- The middle bone of a short finger in an unpowered prosthetic hand.
- Datum: the upper hinge axis, along x; fingertip at −z, palm at −y.
- Upper neighbour: a tongue 8.5 mm wide, rounded to 6 mm toward the palm, with a square heel at the back that ends 6 mm below the pin. Its 3.3 mm bore turns on a 3 mm coiled pin, 16 mm long. This bone holds the pin, bends 80° toward the palm and must stop on that heel when straight.
- Lower neighbour: a fork with a slot 8.9 mm wide, holding a 3 mm pin at z = −19. Its floor lies 6 mm beyond the pin. It bends 60° toward the palm and must stop when straight.
- Two cords pass through: a 0.8 mm tendon at y = −3.6, pulled with up to 40 N, and a 1 mm elastic at y = 3.6.
- A rubber pad lies on the palm side and must not creep along the bone.
- Room inside the glove's finger: 16.2 mm across, from y = −7 to 6.1.
- The hand needs two of them, so 80 a year.

With 19 mm between the pins, the bone is little more than a fork that runs straight into a tongue. Both ends and the two long cord bores come out of one PA12 print; a jig then guides the reamer for the pin and the drill for the bores.

The fork end is 16 mm wide and 12 mm deep, just inside the glove. Its slot of 8.9 mm leaves cheeks of 3.55 mm, and 40 N on the pin presses them with 40 / (2 × 3.55 × 3) = 1.9 MPa. The pin is tight in the cheeks and loose in the neighbour's bore, so it can't walk out.

The tongue is 8.5 mm wide with a 3.3 mm bore. It is round toward the palm and square at the back, where its heel meets the next fork's floor and stops the joint at straight. A groove round it guides the cords.

Between the joints the body narrows to 13.5 mm. A tapered recess 0.8 mm deep on the palm side keys the pad.

The model, in build123d:

```python
"""Short middle."""

import math
from build123d import *

PLAY = 0.3
BONES = {"long": (40, 23), "short": (28, 19)}
JOINT_R = 6
TONGUE_W = 8.5
TIP_L = 23
TENDON_Y = 3.6
TENDON_BORE = 1.5
BONE_W, FINGER_PIN_D, TONGUE_BORE = {"proximal": 18, "middle": 16, "distal": 15}, 3, 3.3
CUSHION = {"proximal": (-10, 13), "middle": (-8, 7.5)}  # from a bone's own pin, and from the next
CUT = Mode.SUBTRACT
WAY = {"X": Vector(1, 0, 0), "Y": Vector(0, 1, 0), "Z": Vector(0, 0, 1)}
SIDES = (1, -1)


def across(axis, at=0):
    """The sketch plane square to an axis: (y, z) across X, (x, z) across Y, (x, y) across Z."""
    return {"X": Plane.YZ.offset(at), "Y": Plane.XZ.offset(-at), "Z": Plane.XY.offset(at)}[axis]


def facing(point, way):
    """The place of a round part whose z points that way."""
    return Plane(origin=point, z_dir=way).location


def flipped(points, side=-1):
    return [(side * u, *rest) for u, *rest in points]


def both_halves(half):
    return half + flipped([p for p in half[::-1] if p[0]])


def outline(points, radius=0):
    """A face through corners (u, v) or (u, v, corner radius)."""
    corners, runs = [Vector(*p[:2]) for p in points], []
    wanted = [p[2] if len(p) > 2 else radius for p in points]
    for k, here in enumerate(corners):
        after = (k + 1) % len(corners)
        back, on = corners[k - 1] - here, corners[after] - here
        half = math.radians(back.get_angle(on)) / 2
        if half > math.radians(89.99):
            continue
        if not wanted[k]:
            runs.append([here])
            continue
        reach = min(wanted[k] / math.tan(half), back.length * (0.47 if wanted[k - 1] else 0.94), on.length * (0.47 if wanted[after] else 0.94))
        crown = reach * (1 - math.sin(half)) / math.cos(half)
        back, on = back.normalized(), on.normalized()
        runs.append([here + back * reach, here + (back + on).normalized() * crown, here + on * reach])
    edges = []
    for run, following in zip(runs, runs[1:] + runs[:1]):
        if len(run) == 3:
            edges.append(Edge.make_three_point_arc(*run))
        edges.append(Edge.make_line(run[-1], following[0]))
    face = Face(Wire(edges))
    return face if face.normal_at().Z > 0 else -face


def slab(shape, axis, start, end, radius=0):
    """An outline extruded along an axis."""
    face = outline(shape, radius) if isinstance(shape, list) else shape
    return Solid.extrude(across(axis, start) * face, WAY[axis] * (end - start))


def block(x, y, z):
    return Solid.make_box(*(abs(b - a) for a, b in (x, y, z)), Plane((min(x), min(y), min(z))))


def rod(d, axis, start, end, at=(0, 0)):
    origin = across(axis, min(start, end)).from_local_coords(at)
    return Solid.make_cylinder(d / 2, abs(end - start), Plane(origin, z_dir=WAY[axis]))


def spun(profile, axis, at=(0, 0)):
    """A profile of (radius, place along the axis) revolved."""
    solid = Solid.revolve(Plane.XZ * outline(profile), 360, Axis.Z)
    return facing(across(axis).from_local_coords(at), WAY[axis]) * solid


def tube(bore, d, axis, start, end, at=(0, 0)):
    return spun([(bore / 2, start), (d / 2, start), (d / 2, end), (bore / 2, end)], axis, at)


TIP_KNOT_Z = -12


def tongue():
    """Goes into the next bone's fork. Its square heel meets the fork's floor when the finger is straight."""
    with BuildPart() as end:
        with BuildSketch(across("X")):
            Circle(JOINT_R)
            add(outline([(-JOINT_R, 0), (0, 0), (0, -JOINT_R), (JOINT_R, -JOINT_R, 0.5), (JOINT_R, JOINT_R + 1), (-JOINT_R, JOINT_R + 1)]))
            Circle(TONGUE_BORE / 2, mode=CUT)
        extrude(amount=TONGUE_W / 2, both=True)
        add(tube(2 * TENDON_Y - 1, 24, "X", -TENDON_BORE / 2, TENDON_BORE / 2) & block((-2, 2), (-8, 8), (-8, JOINT_R)), mode=CUT)  # groove for tendon and elastic
    return end.part


def cord_bores(start, end):
    return [rod(TENDON_BORE, "Z", start, end, (0, side * TENDON_Y)) for side in SIDES]


def bone_rows(kind, length=TIP_L):
    """z, width, front, back, corner radius."""
    r, end, w = JOINT_R, JOINT_R + PLAY - length, BONE_W[kind]
    return {"proximal": [(r, w, -r, r, 2.4), (-5, w, -r, r, 2.4), (-10, 16, -r, r, 2.4), (end, 14, -r, r, 2.4)],
            "middle": [(r, w, -r, r, 2.4), (-3, w, -r, r, 2.4), (-7, 14.5, -r, r, 2.4), (end, 13.5, -r, r, 2.4)],
            "distal": [(r, w, -r, r, 2.4), (-7, w, -r, r, 2.4), (-18, 12, -r, 4, 3), (-21.5, 10, -5, 2.4, 3), (-length, 6, -3.4, 0.6, 1.8)]}[kind]


def bone_body(rows, grown=0):
    with BuildPart() as body:
        for z, width, front, back, radius in rows:
            with BuildSketch(across("Z", z - grown * (back < 3))):
                with Locations((0, (front + back) / 2)):
                    RectangleRounded(width + 2 * grown, back - front + 2 * grown, radius + grown)
        loft(ruled=True)
    return body.part


def cushion(top, bottom, grown=0):
    """The recess in a bone's palm side that keys its pad."""
    return slab(both_halves([(3.5 + grown, top + grown), (2.7 + grown, bottom - grown)]), "Y", -JOINT_R - 0.5, 0.8 - JOINT_R, 1.2)


kind = "middle"
length = BONES["short"][1]
kink = 0

with BuildPart() as part:
    add(bone_body(bone_rows(kind, length)))
    add(block((-10, 10), (-7, 7), (0, 7)) - rod(2 * JOINT_R, "X", -10, 10), mode=CUT)
    add(block((-TONGUE_W / 2 - 0.2, TONGUE_W / 2 + 0.2), (-7, 7), (-JOINT_R - 0.05, 7)), mode=CUT)
    add(rod(FINGER_PIN_D, "X", -10, 10), mode=CUT)
    if kind == "distal":
        add([*cord_bores(-13, -5), rod(3, "Y", -7, 7, (0, TIP_KNOT_Z)), cushion(-8.5, -18, 0.1)], mode=CUT)  # both cords are knotted in the cross hole
    else:
        add(Pos(0, 0, -length) * (Rot(kink, 0, 0) * tongue() & block((-9, 9), (-JOINT_R - 0.01, 10), (-10, 10))))
        add(cord_bores(3 - length if kink else -JOINT_R - length, -5), mode=CUT)
    if kind in CUSHION and not kink:
        add(cushion(CUSHION[kind][0], CUSHION[kind][1] - length, 0.1), mode=CUT)

result = part.part
```
